A stack of piston (3.5 mm) and magnet holder (3.1 mm), both with 2.6 mm holes, must be clamped to a rod with an M2.5 thread 5.5 mm deep. This part does it from the piston's rear face, which is the datum. An O-ring in the piston seals on its shank between 2.3 and 3.5 mm ahead of the datum. It must also hold a soft ring bumper on the rear face, by a stretchy lip 0.9 mm thick with a 3.7 mm hole; above the lip the bumper has a 5 mm recess. The cylinder's cover stands 3 mm behind the datum, and the bumper must be able to give before metal touches it. The pull is 26 N on each return stroke. Volume is 12,000 a year.

At 12,000 a year a headed part with a rolled thread beats turning, so the stud is cold headed in C10C and zinc plated.

The shank is 11 mm long. Its first 5.5 mm are plain, so the O-ring seals on a smooth cylinder and not on a thread. After the 6.6 mm stack, 4.4 mm enters the rod.

The head does two jobs. A neck 4 mm across and 1.1 mm long bears on the piston and takes the bumper's lip with 0.2 mm to spare. A 4.8 mm collar above it, 0.8 mm thick, keeps the lip from pulling off and drops into the bumper's recess. The head is 1.9 mm high in all, so the bumper can give 1.1 mm before steel reaches the cover. A 2 mm hexagon socket, 1.2 mm deep, drives the stud from behind.

The model, in build123d:

```python
"""Piston stud. The rod's second, carbon steel piece: its neck clamps piston and holder to the rod, and its collar traps the rear bumper."""

from build123d import *

MOULDED_PLAY = 0.2
SOCKET_KEY, SOCKET_DEPTH = 2, 1.2  # hexagon socket: across flats, and depth
ROD_D = 4
ROD_M = 2.5
STUD_LENGTH = 11
STUD_COLLAR_D = 4.8
STUD_COLLAR = 0.8
CUSHION_LIP = 0.9
CUSHION_NECK = CUSHION_LIP + MOULDED_PLAY
STUD_HEAD = CUSHION_NECK + STUD_COLLAR
UP = (Align.CENTER, Align.CENTER, Align.MIN)
DOWN = (Align.CENTER, Align.CENTER, Align.MAX)


def hexagon(flats, depth):
    """The room of a hexagon socket along -z."""
    with BuildPart() as socket:
        with BuildSketch():
            RegularPolygon(flats / 2, 6, major_radius=False)
        extrude(amount=-depth)
    return socket.part


def rims(part, *zs):
    """The outer edges of the faces that lie across z at these heights."""
    return [edge for face in part.faces().filter_by(Plane.XY) if any(abs(face.center().Z - z) < 1e-6 for z in zs) for edge in face.outer_wire().edges()]


with BuildPart() as stud:
    Cylinder(ROD_M / 2, STUD_LENGTH, align=DOWN)
    Cylinder(ROD_D / 2, CUSHION_NECK, align=UP)
    with Locations((0, 0, CUSHION_NECK)):
        Cylinder(STUD_COLLAR_D / 2, STUD_COLLAR, align=UP)
    chamfer(rims(stud, STUD_HEAD, -STUD_LENGTH), ROD_M / 10)
    with Locations((0, 0, STUD_HEAD)):
        add(hexagon(SOCKET_KEY, SOCKET_DEPTH), mode=Mode.SUBTRACT)

result = stud.part
```
